Two of a rescue drone's four rotors turn clockwise, seen from above, and push air down through a duct. This is their propeller. It hangs under the motor; z = 0 is the lower face of the motor's bell, mm.

- Drive: three pins on the bell, diameter 3, 3 long, on a 7 mm radius.
- Shaft: diameter 6. Its M6 thread starts at z = -10 and ends at z = -24; a 16 mm nut clamps the propeller against the bell.
- Duct: bore radius 157.5. Two moulding pads stand up to 1.3 into it, between z = -10.5 and z = 2.
- Above: the motor's struts start about 5 over the bell's face.
- Duty: 25 N of thrust at 8,700 rpm and 0.55 N m for short peaks, about half of that thrust in hover.
- Spray, salt and sun.
- Number: 4,000 a year.

Thrust in a fixed duct calls for the largest disc that fits. The blades reach 152 mm and leave 5.5 mm to the bore, and about 4.2 mm to the two pads in it, for play and flexing. Three blades are twisted to a pitch of 152 mm, held to 30 degrees near the hub. They are widest at a radius of 63 mm and thin from 3.4 mm at the root to 1.1 mm at the tip, as the pull of their own mass grows inward.

Glass-filled nylon is tough and stiff, and moulding repeats the twisted shape so that the blades match and balance.

The hub is 12 mm thick. It covers the start of the thread, so the nut always clamps the hub, and 12 mm of thread remains for the nut. The pins take the torque: 0.55 N m at 7 mm is 79 N, or 26 N each. Six pockets keep the hub's walls even; three of them take the pins. The centre hole is drilled to 6.1 mm after moulding.

The model, in build123d:

```python
"""Propeller CW. Here the lower face of the motor's bell is at z = 4, not at the brief's z = 0."""

import math
from build123d import *

HUB_D = 22
HUB_TOP = 4
HUB_LOW = -8
PROP_BORE = 6
DRIVE_PIN_R, DRIVE_PIN_D = 7, 3.4
BLADE_Z, BLADE_PITCH, BLADE_STEEPEST, BLADE_EDGE = -3, 152, 30, 0.8
BLADE_ROWS = [(8, 4.5, -4.5, 4), (18, 6, -4, 3.8), (28, 9, -4, 3.5), (39, 11, -7, 3.2), (50, 12, -13, 3), (63, 12, -15, 2.8), (80, 11.5, -13, 2.5),
              (100, 10.5, -10.5, 2.2), (120, 9.5, -8, 1.8), (136, 8.5, -5.5, 1.5), (146, 7.5, -4, 1.3), (152, 5, -2, 1.1)]  # radius, leading edge, trailing edge, thickness along z


def tan(angle):
    return math.tan(math.radians(angle))


OVER = Rot(180, 0, 0)


def turned(*points):
    """A profile of (radius, height) points, turned about Z."""
    with BuildPart(mode=Mode.PRIVATE) as body:
        with BuildSketch(Plane.XZ):
            Polygon(*points, align=None)
        revolve(axis=Axis.Z)
    return body.part


def rod(d, z0, z1, d1=None):
    """A cylinder or cone on the Z axis: d at z0, d1 at z1."""
    return turned((0, z0), (d / 2, z0), ((d1 or d) / 2, z1), (0, z1))


def blade_chords(hand):
    """For each row: its radius, the leading and the trailing edge as (y, z), and its thickness. hand is 1 for anticlockwise, seen from above."""
    slopes = [min(BLADE_PITCH / (2 * math.pi * row[0]), tan(BLADE_STEEPEST)) for row in BLADE_ROWS]
    return [(r, Vector(hand * lead, BLADE_Z + lead * s), Vector(hand * trail, BLADE_Z + trail * s), thick) for (r, lead, trail, thick), s in zip(BLADE_ROWS, slopes)]


def propeller_moulding(hand):
    land = Vector(0, BLADE_EDGE / 2)
    with BuildPart() as blade:
        for radius, lead, trail, thick in blade_chords(hand):
            crest, bulge = lead + (trail - lead) * 0.38, Vector(0, thick - BLADE_EDGE)
            with BuildSketch(Plane.YZ.offset(radius)):
                with BuildLine():
                    Bezier(lead + land, crest + land + bulge * 1.7, trail + land)
                    Line(trail + land, trail - land)
                    Bezier(trail - land, crest - land - bulge * 0.3, lead - land)
                    Line(lead - land, lead + land)
                make_face()
        loft()
    with BuildPart() as prop:
        add(turned((0, HUB_LOW), (HUB_D / 2 - 0.8, HUB_LOW), (HUB_D / 2 - 0.1, HUB_LOW + 0.7), (HUB_D / 2, BLADE_Z), (HUB_D / 2 - 0.15, HUB_TOP), (0, HUB_TOP)))
        with PolarLocations(0, 3):
            add(blade.part)
        add(rod(PROP_BORE - 0.8, HUB_LOW + 2.5, HUB_TOP, PROP_BORE - 0.5), mode=Mode.SUBTRACT)
        with PolarLocations(DRIVE_PIN_R, 6):  # cored; three take the bell's drive pins
            add(rod(DRIVE_PIN_D - 0.2, HUB_LOW + 2, HUB_TOP, DRIVE_PIN_D), mode=Mode.SUBTRACT)
    return prop.part


SHAFT_HOLE = [(Pos(0, 0, HUB_TOP) * OVER, PROP_BORE + 0.1, HUB_TOP - HUB_LOW + 2)]
moulding = propeller_moulding(-1)
holes = SHAFT_HOLE

with BuildPart() as piece:
    add(moulding)
    add([frame * turned((0, 0), (d / 2, 0), (d / 2, depth), (0, depth + d / 2 / tan(59))) for frame, d, depth in holes], mode=Mode.SUBTRACT)

result = piece.part
```
